A drone's arm is a carbon tube, 35 mm outside with a 2 mm wall, held near its root at two places 46 mm apart. This part is the lower half of each holder, between the tube and the frame's bottom plate.

Requirements, from the tube's axis:
- The plate's top face lies 24 mm below.
- Two M3 bolts come up through the plate, 21.5 mm each side of the axis, and thread into the upper half. They must squeeze the tube.
- On the centreline the plate has a 4.2 mm hole for locating. At the inner holder the tube has a 4.1 mm hole underneath, so that the arm can be set upright.
- Full thrust presses the tube down on the inner holder with 1,220 N.
- The same part serves both places.
- Outdoor use with spray mist; 4,000 a year.

The load is a press on a brittle-walled tube, so the seat should be wide and true. A block 12 mm long with a 35 mm half bore spreads 1,220 N over 12 x 35 mm, about 2.9 MPa. It is milled from 6061-T6 and anodised.

The block stops 0.5 mm short of the tube's axis. With the same on the upper half, a 1 mm gap lets the bolts close on the tube before the halves meet.

The bolts pass through 3.4 mm holes. At 43 mm pitch these leave 2.3 mm to the bore, and the 52 mm width leaves 2.8 mm outside them.

A 3.98 mm reamed hole runs through the 6.5 mm floor on the centreline and grips a 4 mm dowel. The dowel locates the clamp in the plate. A longer one at the inner place also enters the tube's hole and sets the arm's angle, so one part does both jobs.

CAD program (CadQuery, mm):

```python
"""Arm clamp."""

import cadquery as cq

M3_CLEAR = 3.4
FRAME_GAP = 48
CLAMP_W = 52
CLAMP_T = 12
CLAMP_GAP = 1
CLAMP_PITCH = 43
DOWEL_SEAT = 3.98
TUBE_D = 35

CLAMP_HOLES = [(0, s * CLAMP_PITCH / 2) for s in (-1, 1)]


def clamp_half(hole):
    """About the tube's axis x. The bolts close the gap between two halves on the tube."""
    tube = cq.Workplane("YZ").circle(TUBE_D / 2).extrude(CLAMP_T, both=True)
    bolts = cq.Workplane("XY").pushPoints(CLAMP_HOLES).circle(hole / 2).extrude(-FRAME_GAP)
    return (
        cq.Workplane("XY", origin=(0, 0, -FRAME_GAP / 2))
        .rect(CLAMP_T, CLAMP_W)
        .extrude((FRAME_GAP - CLAMP_GAP) / 2)
        .cut(tube)
        .cut(bolts)
    )


dowel = cq.Workplane("XY").circle(DOWEL_SEAT / 2).extrude(-FRAME_GAP)

result = clamp_half(M3_CLEAR).cut(dowel)
```
